- Carries a 26 kg hydraulic power pack on the welded base of a tilting table.
- Datum: the middle of the pack's foot; x across the frame tube, y along it.
- Pack: steel foot 200 (x) x 110 (y) x 6 mm, with four 11 mm holes at x ±85, y ±40 for M10 screws put in from above. The pack overhangs its foot along y, by up to 335 mm from the datum.
- Below: the flat top of a steel tube 120 mm wide with a 4 mm wall, centred on x = 0. The space beside the tube is free.
- The pack must come off for service without reaching underneath.
- Base: painted, indoors, does not move.
- 60 needed a year.

The pack's screws stand at x = ±85 mm, 25 mm outside the tube, so the tube cannot hold them. A flat plate across the tube can. It is laser-cut from S235, welded to the tube along both its sides and painted with the base.

The plate is 9.53 mm thick so that it can carry the M10 threads itself: 9.53 / 1.5 is about six turns. The screws then go in from above with no nuts to hold. Their tips come out beside the tube, in free air.

At 210 x 130 mm the shelf stands 5 mm beyond the pack's foot at each end in x and 10 mm in y. The 130 mm length also gives the two welds their length along the tube, which is the direction in which the pack overhangs. The corners are rounded to 10 mm.

The part in CadQuery (millimetres):

```python
"""Pack shelf."""

import cadquery as cq

PLATE_10 = 9.53
PACK_SCREWS = [(x, y) for x in (-85, 85) for y in (-40, 40)]

result = (
    cq.Workplane("XY")
    .rect(210, 130)
    .extrude(PLATE_10)
    .edges("|Z")
    .fillet(10)
    .faces(">Z")
    .workplane(origin=(0, 0, PLATE_10))
    .pushPoints(PACK_SCREWS)
    .hole(10)
)
```
